Mount an ISO 15552 cylinder, bore 32, by its front cover to a flat frame plate. Datum: the cylinder's axis at the cover's face, x along the rod.

The cover is 45 mm square, with M6 threads on a 32.5 mm square and a 30 d11 spigot, 18 mm long. The frame plate lies parallel to the cover, on the other side of this part, and is 92 mm high. It is open for the spigot, but covers the M6 screws at least in part, so nothing may stand proud there. It offers M8 threads 35.5 mm above and below the axis, reached from the cylinder's side.

This part alone centres the cylinder. When the rod drives out, the cylinder pulls away from the plate with 482 N. There are two per machine, 80 a year, working in dry indoor air. Width is free up to 60 mm.

The M6 heads must vanish inside the part, and that sets its thickness. At 10 mm it takes counterbores 6.4 mm deep, with 3.6 mm of steel left under each head.

The part is 48 x 92 mm, slightly wider than the cylinder and as high as the frame plate. Between the two M8 screws it bends like a short beam. Where bore and counterbores come closest, 241 N x 19.25 mm on 255 mm³ gives 18 MPa, which S235 carries easily.

It is milled from flat bar and zinc plated. The 30 mm bore runs right through and centres the spigot, with a 0.5 mm lead on the cylinder's side. The M8 holes are 9 mm, so the axis can be adjusted slightly before tightening. Four further 6.6 mm holes beside them are not used by this mounting.

The model, in CadQuery:

```python
"""Flange. Its z is the brief's x, along the rod from the cover's face at z = 0; y points up."""

import cadquery as cq

BOLT_SQUARE = 32.5
BOSS_D = 30
FLANGE_W, FLANGE_H, FLANGE_T, FLANGE_CORNER, FLANGE_SCREW_V, FLANGE_LEAD = 48, 92, 10, 3, 35.5, 0.5

flange = (
    cq.Workplane("XY")
    .box(FLANGE_W, FLANGE_H, FLANGE_T, centered=(True, True, False))
    .edges("|Z")
    .chamfer(FLANGE_CORNER)
    .faces(">Z")
    .workplane(origin=(0, 0, 0))
    .hole(BOSS_D)
    .faces("<Z")
    .edges("%CIRCLE")
    .chamfer(FLANGE_LEAD)
)

flange = (
    flange.faces(">Z")
    .workplane(origin=(0, 0, 0))
    .rarray(BOLT_SQUARE, BOLT_SQUARE, 2, 2)
    .cboreHole(6.6, 11, 6.4)
    .faces(">Z")
    .workplane(origin=(0, 0, 0))
    .pushPoints([(0, -FLANGE_SCREW_V), (0, FLANGE_SCREW_V)])
    .hole(9)
    .faces(">Z")
    .workplane(origin=(0, 0, 0))
    .rarray(2 * 15, 2 * FLANGE_SCREW_V, 2, 2)
    .hole(6.6)
)

result = flange
```
